Needed: 200 a year of a carrier that hangs an upright thruster behind the rear cross bar of an underwater vehicle.

Measure from the bar's middle line, at the vehicle's centre.

- The bar is 20 mm square, with a slot for M5 nuts along its rear face.
- A panel 5.5 mm thick lies on the bar and overhangs its rear face by 5.5. It has a notch there, 24.8 wide.
- A cradle on the same rear face leaves an opening 74 wide, closed 15.9 above the middle line.
- The thruster's pad takes four M3 screws in a 19 mm diamond, centred 28 below the line. The pad is 30 wide and reaches from 3.5 to 43.5 below the line.
- Thrust is 45 N up or down, acting 49.5 mm behind the pad.
- It works in fresh and salt water.

Bar face and thruster pad are parallel, so one flat plate joins them. It is laser cut from 5.5 mm acetal, which matches the panel's overhang and is tough round screw holes. The four M3 holes are drilled in a jig.

Thrust acts 49.5 + 2.75 = 52.25 mm from the middle of the plate's thickness and bends it with 45 x 52.25 = 2.35 N m. Through the top M3 hole about 54 mm of width remains, so the stress is 6 x 2,350 / (54 x 5.5²) = 8.6 MPa, far below acetal's strength.

The plate is 64 mm wide at the bar, leaving 5 mm to the cradle on each side, and tapers to 34 mm below the pad. Two M5 holes stand 22 mm either side of centre, clear of the pad. A 24 mm tab rises into the panel's notch with 0.4 mm play each side. It centres the mount and stops it creeping along the slot.

The model, in CadQuery:

```python
"""Rear mount. Hangs from the rear bar; its origin is on the middle line of the bar's rear face, y points up and z aft."""

import math
import cadquery as cq

SHEET = 5.5
M3_CLEAR = 3.4
M5_CLEAR = 5.5
BAR = 20
BAR_Z = 96
MOUNT_WIDTH, MOUNT_SCREW_X, MOUNT_TAB, TAB_PLAY = 64, 22, 24, 0.4
PAD_PITCH = 19
PAD_WIDTH = 30
REAR_PAD_Z = 68  # the middle of the pad's four screws; like BAR_Z, a height above the vehicle's keel


def mirrored(points):
    """A closed outline from its right half."""
    return [*points, *[(-x, y) for x, y in reversed(points)]]


def polar(radius, angle):
    return radius * math.cos(math.radians(angle)), radius * math.sin(math.radians(angle))


def diamond(x, y):
    """The four screws of a thruster's pad."""
    return [(x + u, y + v) for u, v in (polar(PAD_PITCH / 2, 90 * k) for k in range(4))]


pad = REAR_PAD_Z - BAR_Z
tab = (
    cq.Workplane("XY")
    .center(0, BAR / 2)
    .rect(MOUNT_TAB, 2 * SHEET)
    .extrude(SHEET)
    .edges("|Z")
    .fillet(1)
)
mount = (
    cq.Workplane("XY")
    .polyline(mirrored([(PAD_WIDTH / 2 + 2, pad - 20), (MOUNT_WIDTH / 2, -BAR / 2), (MOUNT_WIDTH / 2, BAR / 2 - TAB_PLAY)]))
    .close()
    .extrude(SHEET)
    .edges("|Z")
    .fillet(4)
    .union(tab)
    .faces(">Z")
    .workplane(origin=(0, 0, 0))
    .pushPoints([(-MOUNT_SCREW_X, 0), (MOUNT_SCREW_X, 0)])
    .hole(M5_CLEAR)
    .pushPoints(diamond(0, pad))
    .hole(M3_CLEAR)
)

result = mount
```
